When a vacuum pump stops, this valve body must rise by itself and shut the inlet, so that neither air nor oil at up to 85 °C flows back into the customer's vessel; in use, less than 0.5 mbar should open it. It slides in a bore 32 mm across and 19 mm deep, tilted 45° from upright, whose side is cut open by a 16 mm suction hole centred 18 mm from the axis. From the seat plane at the bore's mouth: the opening above is 28 mm across for 2 mm, then 15 mm; a rubber facing (31 × 1 mm, 8 mm hole, 1.3 g) goes on top; a spring 15 mm across pushes from below with 0.045 N when shut, and travel should be about 8 mm. Shut, it holds 1 bar. Each of 1,500 pumps a year has one.

Weight decides the material. Along the 45° axis the spring's 0.045 N can lift 6.5 g, facing included. In aluminium this shape would weigh 6.2 g plus 1.3 g, and the spring alone could not bring it to its seat. Turned from PEEK it weighs 3.0 g, and PEEK withstands hot oil.

Poppet and facing together press down with 0.030 N. The remaining 0.015 N over the 28 mm seat means that it opens at about 0.24 mbar.

It is a thin cup, 31.8 mm across, with 0.2 mm clearance in its bore. The skirt makes it 10 mm high, so it slides past the side hole without tipping, and leaves 19 − 1 − 10 = 8 mm of travel. The skirt's wall is 0.9 mm.

The crown is 2 mm thick, with a 1 mm deep seat that centres the spring. Even at 1 mm throughout, 1 bar would cause only about 24 MPa. The facing snaps over a 9.5 mm button and needs no glue.

The model, in build123d:

```python
"""Inlet poppet."""

from build123d import *

SPRING_SEAT = 15.5
POPPET_D, POPPET_H, POPPET_BORE, POPPET_CROWN, BUTTON_NECK, BUTTON_D = 31.8, 10, 30, 2, 8, 9.5
FACING_T = 1


def turned(*outline, mode=Mode.ADD):
    """Revolves a closed outline of (radius, z) about Z."""
    revolve(Face(Wire.make_polygon([(r, 0, z) for r, z in outline])), Axis.Z, mode=mode)


skirt, crown = -FACING_T - POPPET_H, -FACING_T - POPPET_CROWN
with BuildPart() as poppet:
    turned((0, 2), (BUTTON_D / 2 - 1, 2), (BUTTON_D / 2, 1), (BUTTON_D / 2, 0), (BUTTON_NECK / 2, 0), (BUTTON_NECK / 2, -FACING_T),
           (POPPET_D / 2, -FACING_T), (POPPET_D / 2, skirt), (POPPET_BORE / 2, skirt), (POPPET_BORE / 2, crown),
           (SPRING_SEAT / 2, crown), (SPRING_SEAT / 2, crown + 1), (0, crown + 1))

result = poppet.part
```
